In a soft robotic finger, one tendon bends several joints at once. This part is the hinge of an outer joint, and its spring helps to open the finger again.

- Two bones face each other with 2.6 mm between their ends. The joint line is midway.
- Each bone has a pocket from 4.6 to 9.2 mm off that line. It is 8 mm wide and 3.95 mm high, from 1.75 mm on the palm side to 2.2 mm on the back. It opens to one side, and a slot made to suit this part leads to the bone's end.
- From 2 mm on the palm side of the joint line, the bones' ends are cut back at 45°, so that they don't meet when the joint bends. The tendon's bore, 1.5 mm wide, runs through both bones with its middle 3.4 mm on the palm side.
- Bending: 0 to 60° toward the palm, many thousand times.
- Bending stiffness: 30 to 160 N mm/rad, so that this joint doesn't curl before the one at the knuckle.
- It is pushed in by hand and must stay put until silicone is cast round it.
- Eight in each hand, so 80 a year.

The joint needs a spring that bends 60° in a very short gap, so I choose an elastomer web with a block at each end, all in TPU.

- The web is 2.1 mm thick and 8 mm wide. With 60 MPa for the TPU its stiffness is 40 N mm/rad if all 9.2 mm between the blocks bends, and 142 if only the 2.6 mm gap does. Both lie in the range.
- In that worse case the surface stretches by 1.05 x 1.05 / 2.6 = 42%. TPU takes that; a rigid plastic would crack.
- The blocks are 4.6 mm long and 4.15 mm high, 0.2 mm more than the pocket, so they grip without glue. Chamfers of 0.4 mm along the blocks let them start.
- They reach less far to the palm side than to the back, as the pocket does.
- One profile runs across the whole width, so the part is printed lying on its side, without supports, and bending doesn't pull its layers apart. For 80 a year a mould wouldn't pay.

The model, in build123d:

```python
"""Large stiff hinge."""

from collections import namedtuple
from functools import cache
from build123d import *

Hinge = namedtuple("Hinge", "width block free web relief")
LARGE_HINGE = Hinge(8, 4.6, 9.2, 1.2, 1.6)
LARGE_STIFF_HINGE = LARGE_HINGE._replace(web=2.1, relief=2)
HINGE_GRIP, HINGE_LEAD = 0.2, 0.4  # a block is this much taller than its pocket, and chamfered to enter it
TENDON_BORE, TENDON_DROP = 1.5, 3.4
BORE_WALL = 0.9  # two beads between that bore and a hinge's pocket, for which the large blocks are flatter on their palm side


def dumbbell(h, grip=0):
    """A hinge seen from the side or, less the grip, its two pockets."""
    back = h.block / 2
    palm = min(back, TENDON_DROP - TENDON_BORE / 2 - BORE_WALL + HINGE_GRIP / 2)
    with BuildSketch(Plane.YZ) as sketch:
        Rectangle(h.free, h.web)
        with Locations((0, (back - palm) / 2)):
            with GridLocations(h.free + h.block, 0, 2, 1):
                Rectangle(h.block, back + palm - grip)
    return sketch.sketch


@cache
def make_hinge(h):
    with BuildPart() as hinge:
        extrude(dumbbell(h), amount=h.width / 2, both=True)
        chamfer([edge for edge in hinge.edges().filter_by(Axis.Y) if abs(edge.center().Z) > (h.web + h.block) / 4], HINGE_LEAD)
    return hinge.part


result = make_hinge(LARGE_STIFF_HINGE)
```
